A moving gantry has its ball screw and guide rods open to the rear. Cover them, and give the carriage's drag chain something to lie on.

Measure y rearward from the rear edges of the two uprights, z from the bench and x from the gantry's middle. The uprights are 12.7 thick, with outer faces 393.4 apart. They end at z 285. Each has M5 threads at x ±190.35: one on top at y -8, two in the rear edge at z 189.5 and 266. The chain is 22 wide, centred at y 19.5, and its underside runs at z 197.8. Its end link takes two M3 screws at x -167, y 15 and 24.

The carriage passes inside, up to y -9 at its ball nut, or -19 near the top, and overhead from z 293. The chain with its cables weighs a few newtons. Expect wood dust and metal chips. Quantity 1,500 a year.

The loads are tiny, so shape decides. A wall, a top flange and a chain ledge make one constant section, and the ledge stands out above the wall's lower edge, where a folded sheet would need a second piece. I extrude it in 6063-T6, 2.5 mm thick, saw it to the gantry's full 393.4 mm and drill it in a jig.

The flange reaches 15 mm forward. That covers the top screws at 8 mm and stays 4 mm behind the passing carriage. Its upper face is at z 287.5, under the plate at 293.

The ledge's top is at z 197.6, just below the chain, and it extends to y 32, past the chain's edge at 30.5. Its underside, at 195.1, leaves about 1.3 mm over the heads of the lower M5 screws. The wall ends at z 184, below those screws. Three shallow grooves run along the outside.

CAD program (build123d, mm):

```python
"""Rear cover."""

from collections import namedtuple
from build123d import *

Thread = namedtuple("Thread", "pitch clear sink head key")
METRIC = {3: Thread(0.5, 3.4, 6.5, 5.5, 2.5), 4: Thread(0.7, 4.5, 8, 7, 3), 5: Thread(0.8, 5.5, 9.5, 8.5, 4), 6: Thread(1, 6.6, 11, 10, 5)}
LEAD_IN, SMALL_LEAD_IN = 0.5, 0.3
PLATE = 12.7
GANTRY_LEFT, GANTRY_RIGHT = -189, 179  # inner faces of the uprights
UPRIGHT_TOP = 285
UPRIGHT_REAR = 116
X_AXIS_Z = 233
COVER_T, COVER_FLANGE, COVER_BOTTOM, COVER_LEDGE, COVER_TOP_SCREW, COVER_SCREWS = 2.5, 15, 184, 32, 108, (189.5, 266)
SPAN = GANTRY_RIGHT - GANTRY_LEFT
GANTRY_MID = (GANTRY_LEFT + GANTRY_RIGHT) / 2
GANTRY_W = SPAN + 2 * PLATE
CARRIAGE_H = 120
CARRIAGE_HIGH = X_AXIS_Z + CARRIAGE_H / 2
LINK_P = 20
LINK_H = 15
CHAIN_R = 40
CHAIN_LIFT = 0.2
CHAIN_SCREW_PITCH = 9
X_CHAIN_Y = 135.5
X_CHAIN_START = -182
X_CHAIN_Z = CARRIAGE_HIGH - CHAIN_LIFT - LINK_H / 2 - 2 * CHAIN_R
LEDGE_Z = X_CHAIN_Z - LINK_H / 2 - CHAIN_LIFT
WAY = {"+X": (1, 0, 0), "-X": (-1, 0, 0), "+Y": (0, 1, 0), "-Y": (0, -1, 0), "+Z": (0, 0, 1), "-Z": (0, 0, -1)}
BOTH = (-1, 1)
DOWN = (Align.CENTER, Align.CENTER, Align.MAX)
Holes = namedtuple("Holes", "kind d face points depth through sink", defaults=(True, 0))


def clearance(thread, face, points, depth, sink=0):
    return Holes("clear", thread, face, points, depth, True, sink)


def core_depth(holes):
    """A blind thread is drilled two pitches deeper than it is tapped."""
    return holes.depth + 2 * METRIC[holes.d].pitch


def mouths(holes, lift=0):
    return [Plane(p, z_dir=WAY[holes.face]).offset(lift).location for p in holes.points]


def cut_holes(table):
    """Cuts the patterns into the part that is being built."""
    for h in table.values():
        with Locations(*mouths(h)):
            Cylinder((METRIC[h.d].clear if h.kind == "clear" else h.d) / 2, h.depth, align=DOWN, mode=Mode.SUBTRACT)
            if h.sink:
                Cylinder(METRIC[h.d].sink / 2, h.sink, align=DOWN, mode=Mode.SUBTRACT)
            if h.kind == "tap" and not h.through:
                Cylinder((h.d - METRIC[h.d].pitch) / 2, core_depth(h), align=DOWN, mode=Mode.SUBTRACT)
            if lead := {"seat": LEAD_IN, "dowel": SMALL_LEAD_IN}.get(h.kind):
                Cone(h.d / 2, h.d / 2 + lead, lead, align=DOWN, mode=Mode.SUBTRACT)


def outline(points, mode=Mode.ADD):
    """A polygon in the sketch that is being built, whichever way round its corners run."""
    area = sum(a[0] * b[1] - a[1] * b[0] for a, b in zip(points, [*points[1:], points[0]]))
    return Polygon(*(points if area > 0 else points[::-1]), align=None, mode=mode)


def span(u0, u1, v0, v1, mode=Mode.ADD):
    return outline([(u0, v0), (u1, v0), (u1, v1), (u0, v1)], mode)


CHAIN_HOLES = [(LINK_P / 2, side * CHAIN_SCREW_PITCH / 2) for side in BOTH]  # along and across an end link
UPRIGHT_X = (GANTRY_LEFT - PLATE / 2, GANTRY_RIGHT + PLATE / 2)


def cover_section():
    """The rear cover: y = 0 lies on the uprights' rear edges, and heights count from the bench."""
    with BuildSketch(Plane.YZ) as section:
        span(0, COVER_T, COVER_BOTTOM, UPRIGHT_TOP + COVER_T)
        span(-COVER_FLANGE, 0, UPRIGHT_TOP, UPRIGHT_TOP + COVER_T)
        span(0, COVER_LEDGE, LEDGE_Z - COVER_T, LEDGE_Z)
        for z in (LEDGE_Z + 10, X_AXIS_Z + 12, X_AXIS_Z + 25):
            outline([(COVER_T, z - 0.6), (COVER_T - 0.4, z), (COVER_T, z + 0.6)], Mode.SUBTRACT)
    return section.sketch


COVER_HOLES = {
    "top": clearance(5, "+Z", [(x - GANTRY_MID, COVER_TOP_SCREW - UPRIGHT_REAR, UPRIGHT_TOP + COVER_T) for x in UPRIGHT_X], COVER_T),
    "rear": clearance(5, "+Y", [(x - GANTRY_MID, COVER_T, z) for x in UPRIGHT_X for z in COVER_SCREWS], COVER_T),
    "chain": clearance(3, "-Z", [(X_CHAIN_START - GANTRY_MID + u, X_CHAIN_Y - UPRIGHT_REAR + v, LEDGE_Z - COVER_T) for u, v in CHAIN_HOLES], COVER_T),
}

with BuildPart() as cover:
    extrude(cover_section(), GANTRY_W / 2, both=True)
    cut_holes(COVER_HOLES)

result = cover.part
```
